Each wheel axle of a patrol robot turns in a housing that stands out from a 10 mm plate; 400 are needed a year. Measured outward from the plate's face, the axle holds two 6205 bearings (25 × 52 × 15) at 59 to 74 and 93 to 108 mm, and a 32 mm collar beyond them for a 32 × 52 × 7 shaft seal.

The plate has a recess 76 in diameter and 3 deep, an O-ring of 80 bore in its face, and four M6 threads on a 100 circle. Screw heads inside a 61 circle stand 2 mm out of the face, and a 38 mm coupling turns inside as far as 48. The wheel's middle is at 140, its hub begins at 122, and its rim leaves 178 mm of diameter free. The tyre, 190 mm in radius, brings 245 N upward and 196 N along the axle, in rain and road dirt.

The sideways force at the road rules: (196 × 190 + 245 × 39.5)/34 + 245 gives 1.6 kN on the outer bearing. I turn the housing from 6061-T6 bar, with about 9 mm of wall round that bearing and a flange 118 × 10 mm on the plate. A spigot of 75.96 mm centres it.

The seats are bored to 51.98 mm, a press fit that keeps the outer rings from creeping. A 19 mm wide shoulder of 46 bore parts them, so each bearing is pressed in from its own end. The outer seat runs on to the mouth at the same diameter and takes the seal too.

Toward the plate the bore opens to 54 mm, so the inner bearing slides freely up to its seat, and then to 64, clear of the screw heads. The outside tapers from 74 to 70 mm and ends at 116, short of the turning hub.

CAD program (OpenSCAD, mm):

```openscad
// Bearing housing. z runs outward from the back of the 10 mm plate, so the plate's face is at z = 10.

$fn = 180;
eps = 0.01;

CLEAR_M6 = 6.6;
PLATE_T = 10;
SPIGOT_D = 76;
HOUSING_PCD = 100;
// 6205 bearings
INNER_BEARING = 69;
OUTER_BEARING = 103;
BEARING_W = 15;
HOUSING_END = 126;
AXLE_SEAT = 51.98;

// [diameter, z]
HOUSING_OUT = [
    [SPIGOT_D - 1.04, 7.5],
    [SPIGOT_D - 0.04, 8],
    [SPIGOT_D - 0.04, PLATE_T],
    [117, PLATE_T],
    [118, PLATE_T + 0.5],
    [118, 19.5],
    [117, 20],
    [80, 20],
    [74, 23],
    [70, HOUSING_END - 1],
    [68, HOUSING_END]
];
HOUSING_IN = [
    [65, 7.5],
    [64, 8],
    [64, 15],
    [54, 20],
    [54, INNER_BEARING - 2],
    [AXLE_SEAT, INNER_BEARING],
    [AXLE_SEAT, INNER_BEARING + BEARING_W],
    [46, INNER_BEARING + BEARING_W],
    [46, OUTER_BEARING],
    [AXLE_SEAT, OUTER_BEARING],
    [AXLE_SEAT, HOUSING_END - 0.5],
    [53, HOUSING_END]
];

function reversed(points) = [for (i = [len(points) - 1 : -1 : 0]) points[i]];

module ring_of(count, radius, start = 0) {
    for (k = [0 : count - 1])
        rotate([0, 0, start + 360 * k / count])
            translate([radius, 0, 0])
                children();
}

// Half the section of a turned piece.
module section(points) {
    polygon([for (p = points) [p[0] / 2, p[1]]]);
}

module bore(d, z0, z1) {
    translate([0, 0, z0 - eps])
        cylinder(d = d, h = z1 - z0 + 2 * eps);
}

difference() {
    rotate_extrude()
        section(concat(HOUSING_OUT, reversed(HOUSING_IN)));

    // Housing screws
    ring_of(4, HOUSING_PCD / 2, 45)
        bore(CLEAR_M6, PLATE_T, 2 * PLATE_T);
}
```
